In a robot joint's slip clutch, a hardened steel star 1.5 mm thick is squeezed on the rotor shaft and must slip at about 2.3 N m. Three of these parts turn with the shaft: one on each face of the star, and one between the clutch's wave spring and a 25 mm shaft shoulder. The shaft there is 23.99 mm in diameter with two flats 23 mm apart. The spring pushes with 420 N, the star's bore is 24.2 mm, and the surrounding bore is 31 mm. Up to 3 mm of shaft length is free for the three together. They run dry, slip only in emergency stops, and 27,000 are needed a year.

The slip torque sets the outside diameter. With 30 mm outside and the star's 24.2 mm bore inside, the mean friction radius is 13.6 mm. Two faces then give 2 × 420 N × 0.2 × 13.6 mm = 2.3 N m. That diameter also leaves 0.5 mm all round in the 31 mm bore.

Phosphor bronze runs against hardened steel without seizing, and the pressure is only 420 N / 247 mm² = 1.7 MPa.

The hole follows the shaft: 24.15 mm round, with two flats 23.15 mm apart. These make the washer turn with the shaft, so slip happens at the star's faces and not on the shaft. Three washers of 0.8 mm take 2.4 mm of its length.

At 27,000 a year a blanking tool pays for itself, and one stroke cuts outline and hole from strip.

CAD program (build123d, mm):

```python
"""Large brake washer."""

from functools import cache
from types import SimpleNamespace
from build123d import *

MODULE_SIZES = dict(
    name=("Large", "Small"),
    barrel_d=(118, 77.5),
    neck_d=(116, 76),
    rim_x=(70, 49.5),  # end of the neck
    mate_z=(-70.5, -53),  # rim of the neighbour's neck
    front_z=(-62, -44),
    seam_z=(44, 29.5),
    top_z=(81.5, 60.5),
    blend_r=(5, 4),
    crease=(((-62, -60), (-45, -55), (-20, -43), (8, -37), (32, -44), (50, -58), (62, -72)),
            ((-41, -43), (-30, -39), (-14, -30), (5, -25), (21, -30), (33, -39), (41, -48))),
    # bayonet coupling
    flange_d=(110, 71),
    pilot=(8, 7),
    coupling_pcd=(98, 62),
    coupling_screw=((4, 16), (3, 12)),
    coupling_washer=((8, 1), (6, 0.5)),
    keyhole_d=(9, 7),
    twist=(10, 12),
    rib=(2.4, 1.6),
    rib_rings=((15, 38), (9, 23.5)),
    window_w=(15, 9),
    ring_wall=(2.2, 1.7),
    # cap
    cap_wall=(2.6, 2.1),
    cap_corner=(1.5, 2.5),
    crown=(9, 2.5),  # its height above the shoulder
    facet=((46, 22), (23, 17)),  # where the two sloping flats begin, and their angle
    notch_w=(9.6, 7),
    post_r=(48.5, 30),
    post_angles=((45, 135, 225, 315), (60, 180, 300)),
    # crossed roller bearing, ordered to these sizes and holes
    cross_d=(108, 70),
    race_d=(80, 49),
    cross_z=(-42, -33),
    cross_pilot_d=(40, 24),
    cross_screw=((5, 30), (3, 20)),
    cross_grip=(16, 10),
    web=(6, 5),
    flange_pcd=(62, 38),
    flange_screw=((5, 14), (3, 12)),
    flange_pairs=(4, 3),
    flange_dowel=((6, 16), (3, 10)),
    # strain wave gear, sizes 25 and 14, with the cup's and the wave generator's bores ordered for a hollow shaft
    ratio=(120, 100),
    spline_d=(85, 50),
    spline_w=(10, 6),
    spline_z=(-6, -7.5),
    spline_pcd=(75, 44),
    spline_screw=((4, 16), (3, 12)),
    cup_d=(63.5, 35.6),
    cup_pilot_d=(20, 13),
    cup_pcd=(38, 19),
    cup_screw=((5, 12), (4, 8)),
    gear_screws=(12, 6),
    # motor and its housing
    spigot_d=(90, 56),
    housing_d=(98, 62),
    stator_d=(85, 50),
    stator_bore=(53, 30),
    stack=(18, 10),
    winding=(6, 4),
    rotor_bore=(28, 17),
    shaft_d=(25, 15),
    shaft_bore=(18, 11),
    ball_d=(37, 24),
    ball_w=(7, 5),
    ball_ring_d=(28.8, 17.9),
    ball_lift=(1, 0),  # the large front bearing stands out of its wall, and is locked both ways
    seal_d=(32, 21),
    seal_w=(4, 3),
    housing_z=(40, 23),
    shield_z=(48, 28.5),
    shield_angles=((20, 110, 200, 290), (30, 150, 270)),
    lead_hole=((34, 303), (21.5, 308)),  # radius, angle
    lead_d=(14, 6),
    # cable tube and board
    tube_d=(15, 10),
    tube_ball_d=(21, 15),
    hub_d=(34, 27),
    hub_press=(0.04, 0.03),
    brake_angle=(80, 100),
    brake_pin_length=(8.5, 6),
    clutch_newtons=(420, 90),  # the brake star slips at 2.3 and 0.3 N m, over twice what the loaded arm puts on it
    reader_angle=(190, 193),
    board_d=(105, 68),
    grommet_bore=(4, 2.4),  # a little under the bus wires' bundle
)
SEAM_SLANT = 15
FLAT_PLAY = 0.15  # across the rotor shaft's flats
CROSS_PROUD = 3  # the outer ring stands out of the shell, and guides the sliding ring
SPIGOT = 4.5  # the motor housing's spigot passes the shell's web, and enters the outer ring this far
STAR_T = 1.5
STAR_LIFT = 1.25  # above the end shield
WASHER_T, CLUTCH_SPRING_H = 0.8, 2
RETAINER_T = 0.9
TUBE_BALL_W = 4
CODE_T = 3
HUB_SHOULDER = 1
BOARD_POST, CAP_POST, BOARD_T = 15, 10, 1.6
BOARD_NOTCH = (6, 20)


class Module(SimpleNamespace):
    """One size of joint module, and the places along its axis that follow from its sizes."""
    __hash__ = object.__hash__

    def __init__(self, column):
        super().__init__(**{size: pair[column] for size, pair in MODULE_SIZES.items()})
        self.offset = self.rim_x - self.mate_z  # 140.5 and 102.5
        self.face_z = self.mate_z - self.pilot
        self.inner_z = (self.front_z - CROSS_PROUD - 1, self.cross_z + 2)
        self.web_z = self.cross_z + self.web
        self.seal_z = self.spline_z + 1
        self.wall_z = self.seal_z + self.seal_w + 0.5 + self.ball_w
        self.ball_z = (self.wall_z - self.ball_w + self.ball_lift, self.housing_z - 2)
        self.stack_z = self.wall_z + 1 + self.winding
        self.o_ring_z = (self.cross_z - SPIGOT / 2, self.inner_z[0] + 5.5)  # on the spigot, and round the cable tube
        self.wire_way = (self.board_d / 2 - BOARD_NOTCH[0], self.seal_z)  # the flat on the motor housing: its x, and where it starts
        self.star_z = self.shield_z + STAR_LIFT
        self.star_r = self.shaft_d / 2 + 10.5
        self.washer_z = (self.star_z - CLUTCH_SPRING_H - 2 * WASHER_T, self.star_z - WASHER_T, self.star_z + STAR_T)
        self.washer_d = self.seal_d - 2
        self.cam_z = self.spline_z - self.spline_w
        self.retainer_z = (self.washer_z[2] + WASHER_T, self.cam_z - RETAINER_T)  # behind the brake, and ahead of the wave generator
        self.shaft_z = (self.cam_z - 2.2, self.retainer_z[0] + 3.15)
        self.code_z = (self.shaft_z[1] + 0.4, self.shaft_z[1] + 0.7 + TUBE_BALL_W)  # the two encoder tracks face each other
        self.end_d = self.shaft_d - 1
        self.flats = self.end_d - 1
        self.mouth_d = self.end_d + 4
        self.code_d = self.shaft_d + 9
        self.board_z = self.shield_z + BOARD_POST
        self.tube_z = (self.face_z + HUB_SHOULDER, self.code_z[1] + CODE_T)
        self.boss_z = self.board_z + BOARD_T + CAP_POST
        self.seam = Plane((0, 0, self.seam_z), (1, 0, 0), (0, 0, 1)).rotated((0, -SEAM_SLANT, 0))
        self.neck = Plane((self.rim_x - self.pilot, 0, 0), (0, 0, 1), (1, 0, 0))
        self.output = Plane.XY.offset(self.face_z)


LARGE = Module(0)


def washer_bore(m):
    """Diameter and width of the hole that sits on the shaft's flats."""
    return m.end_d + FLAT_PLAY, m.flats + FLAT_PLAY


@cache
def make_brake_washer(m):
    d, width = washer_bore(m)
    with BuildPart() as washer:
        with BuildSketch():
            Circle(m.washer_d / 2)
            Circle(d / 2, mode=Mode.SUBTRACT)
            with GridLocations(width + 1, 0, 2, 1):
                Rectangle(1, d / 2)
        extrude(amount=WASHER_T)
    return washer.part


L = LARGE

result = make_brake_washer(L)
```
